The robot's base is a hollow casting that stands on a plinth. Its underside has a Ø250 mm opening, through which the cable loop is fitted. We need the part that shuts it against coolant and dust.

Measure from the base's upright axis and its mounting face. Around the opening lies a machined seat, Ø286 and 6 mm above the mounting face. It has six M5 threads on a 268 mm circle, the first at 30°. A 1 mm rubber gasket goes between seat and cover. The plinth may be flat right across, so nothing, screw heads included, may stand below the mounting face.

The cover carries no load and comes off only when the robot is lifted from its plinth. We build 600 robots a year, with one cover each.

The depth decides this part. Of the 6 mm recess the gasket takes 1 mm and an M5 button head 2.75 mm, which leaves 2.25 mm. A 2 mm sheet therefore keeps the heads 0.25 mm clear of the plinth, less the thickness of the coat, which the gasket's squeeze gives back.

A flat disc is enough, since nothing presses on it. I cut it by laser from DC01 and powder-coat it against the coolant that collects under a base. The laser makes the outline and all holes in one pass, with no tool to pay for.

The disc is Ø284, which leaves 1 mm all round in the seat and covers the gasket's land by 17 mm outside the opening. Six 5.5 mm holes on the 268 mm circle give the screws 0.25 mm of play to each side.

CAD program (FreeCAD, mm):

```python
"""Bottom cover. The origin is on the base's upright axis, in the cover's outer face, 3 mm above the mounting face; z points down, out of the base."""

import math
import FreeCAD as App
import Part
from FreeCAD import Vector


def polar(radius, angle):
    return radius * math.cos(math.radians(angle)), radius * math.sin(math.radians(angle))


def circle_of(count, diameter, first=0):
    return [polar(diameter / 2, first + 360 * k / count) for k in range(count)]


CLEAR = {3: 3.4, 4: 4.5, 5: 5.5, 6: 6.6, 8: 9, 10: 11, 12: 13.5}
SHEET = 2
HATCH_HOLES = circle_of(6, 268, 30)

cover = Part.makeCylinder(142, SHEET, Vector(0, 0, -SHEET))
holes = [Part.makeCylinder(CLEAR[5] / 2, SHEET + 2, Vector(x, y, -SHEET - 1)) for x, y in HATCH_HOLES]

result = cover.cut(holes)
Part.show(result)
```
